In each leg of a small biped this part is used twice: from hip to knee, and from ankle to knee. That makes 400 a year. Distances are from the pitch axis.

- It turns with a servo's horn at +14 along the axis and a free horn at −14. Both have M2 threads on a 9 mm square; the driven one has a centre screw with a 7.6 mm collar.
- The servo's lead, 2.6 wide with its plug already on, leaves through the centre of the free horn.
- Between the horns a block turns, up to radius 46.5 and ±12.6 along the axis. Its screw heads reach ±13.4, but none of them passes between radii 13 and 23.5.
- The knee's bracket seats at 50: M2 holes 9 apart across the leg's face and either 9 or 16.8 apart along the axis.
- Outside, a cable hub needs a flat place of 26 x 12 centred at 28, and a 3.8 mm cable must be held at 19.
- Stall torque 0.70 N m; weight on one leg 11 N.
- No mould or press tool.

The turning block fills the space between the horns, so the leg has to go round it. A U does that, with cheeks against both horns and its web's outside at 50 mm. The web's inside is at 48.5 mm, which leaves room for screw heads 1.6 mm high outside the block's sweep.

It is laser-cut from 1.5 mm 5052. The legs are too long for a gooseneck punch, so both are formed over a mandrel. The web has both bolt patterns, eight holes, and one piece serves thigh and shin.

Each cheek tapers to a round end of 8.7 mm radius, with a 7.8 mm hub hole and a 2.6 mm slit. The lead slips in sideways, and its plug never has to pass the hole. At stall the two screws of the driven cheek carry 55 N each, in 2.05 mm holes drilled after bending.

The outer cheek is the hub's seat. A hole by each of its edges, 19 mm from the axis, takes the cable's tie on a left or right leg. Inside the cheek the tie is 1 mm thick, and the block passes it with 0.4 mm to spare.

The part in build123d (millimetres):

```python
"""Long yoke."""

from math import acos, atan2, cos, hypot, sin
from build123d import *

YOKE_T = 1.5  # yokes and holders, which bear a stalled servo
CLEAR_M2 = 2.2
CLEAR_M25 = 2.7
CLOSE_M2 = 2.05  # in a driven cheek: its two screws carry the torque in shear, with 0.3 degrees of play each way
SERVO_W = 19.6
HALF = SERVO_W / 2
HORN = 14
HORN_SQUARE = 9
HORN_HOLES = [(x * HORN_SQUARE / 2, y * HORN_SQUARE / 2) for y in (-1, 1) for x in (-1, 1)]
CHEEK_HOLES = HORN_HOLES[:2]
CHEEK_R, HUB_HOLE, SLIT = 8.7, 7.8, 2.6
LONG_REACH = 50
THIGH_BOLTS = [(x * HORN_SQUARE / 2, z * 8.4) for z in (-1, 1) for x in (-1, 1)]
TIE_HOLE_Y = 43
TRUNK_TIE = (5.5, 19)  # a hole by each edge of the long yoke's outer cheek; either leg uses the rear one
DOWN = (Align.CENTER, Align.CENTER, Align.MAX)


def front(y):
    """The plane at y, parallel to the web: its x and y are the part's x and z."""
    return Plane.XZ.offset(-y)


def channel(reach, tip, low, high, t):
    """Section of a U with its web at y = reach, its legs down to y = tip, and their insides at z = low and high."""
    with BuildSketch(Plane.YZ) as section:
        with Locations((reach, (low + high) / 2)):
            RectangleRounded(reach - tip + 2 * t, high - low + 2 * t, 2 * t, align=(Align.MAX, Align.CENTER))
        with Locations((reach - t, (low + high) / 2)):
            RectangleRounded(reach - tip + 2 * t, high - low, t, align=(Align.MAX, Align.CENTER), mode=Mode.SUBTRACT)
        with Locations((tip, 0)):
            Rectangle(8 * t, 4 * (high - low), align=(Align.MAX, Align.CENTER), mode=Mode.SUBTRACT)
    return section.sketch


def cheek(reach, slit, t):
    """Outline of a yoke's cheek: it tapers to a round end, with the hub's hole and the lead's slit."""
    root = reach - 2 * t
    touch = atan2(root, HALF) - acos(CHEEK_R / hypot(HALF, root))
    x, y = CHEEK_R * cos(touch), CHEEK_R * sin(touch)
    with BuildSketch() as outline:
        with BuildLine():
            Polyline((x, y), (HALF, root), (HALF, reach), (-HALF, reach), (-HALF, root), (-x, y))
            ThreePointArc((-x, y), (0, -CHEEK_R), (x, y))
        make_face()
        Circle(HUB_HOLE / 2, mode=Mode.SUBTRACT)
        if slit:
            Rectangle(SLIT, 2 * CHEEK_R, align=(Align.CENTER, Align.MAX), mode=Mode.SUBTRACT)
    return outline.sketch


def yoke(reach, bolts, hub_hole=False, slit=True, low=-HORN, high=HORN, t=YOKE_T):
    """A U over horn (high) and free horn (low), with bolts (x, z) through its web."""
    with BuildPart() as piece:
        extrude(channel(reach, -2 * CHEEK_R, low, high, t), SERVO_W, both=True)
        extrude(cheek(reach, slit, t), high - low, both=True, mode=Mode.INTERSECT)
        for face, hole in ((high + t, CLOSE_M2), (low, CLEAR_M2)):
            with Locations(*[(*spot, face) for spot in CHEEK_HOLES]):
                Cylinder(hole / 2, t, align=DOWN, mode=Mode.SUBTRACT)
        with BuildSketch(front(reach)):
            with Locations(*bolts):
                Circle(CLEAR_M2 / 2)
            if hub_hole:
                Circle(HUB_HOLE / 2)
        extrude(amount=t, mode=Mode.SUBTRACT)
    return piece.part


with BuildPart() as piece:
    add(yoke(LONG_REACH, HORN_HOLES + THIGH_BOLTS))
    with Locations((0, TIE_HOLE_Y)):
        Hole(CLEAR_M25 / 2)
    with Locations((0, TRUNK_TIE[1], -HORN)), GridLocations(2 * TRUNK_TIE[0], 0, 2, 1):
        Cylinder(CLEAR_M25 / 2, YOKE_T, align=DOWN, mode=Mode.SUBTRACT)

result = piece.part
```
